Cabinet doors turn on two short pins each, one below and one above. Design the pin, the same for every position.

Measure from the outer face of the fixed plate, toward the door:
- the plate is 8 mm thick and tapped M12 x 1 right through;
- the door's steel boss has a 10 mm reamed bore, starting at 8 mm (lower) or 9 mm (upper) and ending at 30 or 31 mm.

Outside the plate there is room for 24 mm diameter and, with the cabinet's top cover on, 20 mm height. With the cover off, the pin must go in and out from that side while the door stands in place, with a common hand tool.

The heavier door weighs 17 kg, its centre is 250 mm from the pivot line, and its pins are about 1,340 mm apart. The lower boss rests on the plate, so the pin bears no weight. Indoors, wiped with wet cloths; 720 a year.

The side pull is 17 x 9.81 x 250 / 1,340 = 31 N, so wear and handling shape this pin, not strength. A painted shank would rub bare in the boss. I turn it from 303 stainless, which cuts freely and needs no coating.

The shank is 9.9 mm, for 0.1 mm of play in the boss, and reaches 28 mm from the plate's outer face, with a tapered tip to find the bore. Behind it comes the M12 x 1 thread. A relief groove, 10.6 mm at its root and 2 mm wide, lets the 18 mm head pull down flat on the plate.

The head is only 3 mm high, so the 6 mm hexagon socket runs 6 mm deep, on into the threaded part. At the groove 1.8 mm of wall remains outside its corners. A drilled hole runs 2 mm deeper than the socket to take the broach's chips.

The part in OpenSCAD (millimetres):

```openscad
// Pivot pin. z = 0 is the plate's outer face; z points away from the door, so the shank lies at negative z.

$fn = 96;
eps = 0.01;

PLATE_T = 8;
PIVOT_D = 10;
PIVOT_THREAD = 12;
PIVOT_KEY = 6;
PIVOT_SOCKET = 6;
PIVOT_PIN = [[8, -28], [PIVOT_D - 0.1, -27], [PIVOT_D - 0.1, -PLATE_T], [PIVOT_THREAD, 1 - PLATE_T], [PIVOT_THREAD, 0], [18, 0], [18, 2.5], [17, 3]];
PIVOT_RELIEF = [10.6, -2, 0];  // grooves: root diameter, from, to

top = PIVOT_PIN[len(PIVOT_PIN) - 1][1];

// Half section through a profile of [diameter, z], closed along the axis.
module section(profile) {
    first = profile[0];
    last = profile[len(profile) - 1];
    polygon(concat(
        [[0, first[1]]],
        [for (p = profile) [p[0] / 2, p[1]]],
        last[0] > 0 ? [[0, last[1]]] : []
    ));
}

// Half section of a groove, open to the outside.
module groove(root, z0, z1) {
    translate([root / 2, z0])
        square([15, z1 - z0]);
}

// A hexagonal socket, open at z1.
module hexagon(across, z0, z1) {
    translate([0, 0, z0])
        cylinder(d = across / cos(30), h = z1 - z0 + eps, $fn = 6);
}

// A blind hole down from z = 0 that ends in the drill's point.
module drilled(d, depth) {
    rotate([0, 0, 180 / $fn])
        rotate_extrude()
            section([[d, eps], [d, -depth], [0, -depth - 0.3 * d]]);
}

module pivot_pin() {
    difference() {
        rotate_extrude()
            difference() {
                section(PIVOT_PIN);
                groove(PIVOT_RELIEF[0], PIVOT_RELIEF[1], PIVOT_RELIEF[2]);
            }
        hexagon(PIVOT_KEY, top - PIVOT_SOCKET, top);
        translate([0, 0, top])
            drilled(PIVOT_KEY, PIVOT_SOCKET + 2);  // room for the broach's chips
    }
}

pivot_pin();
```
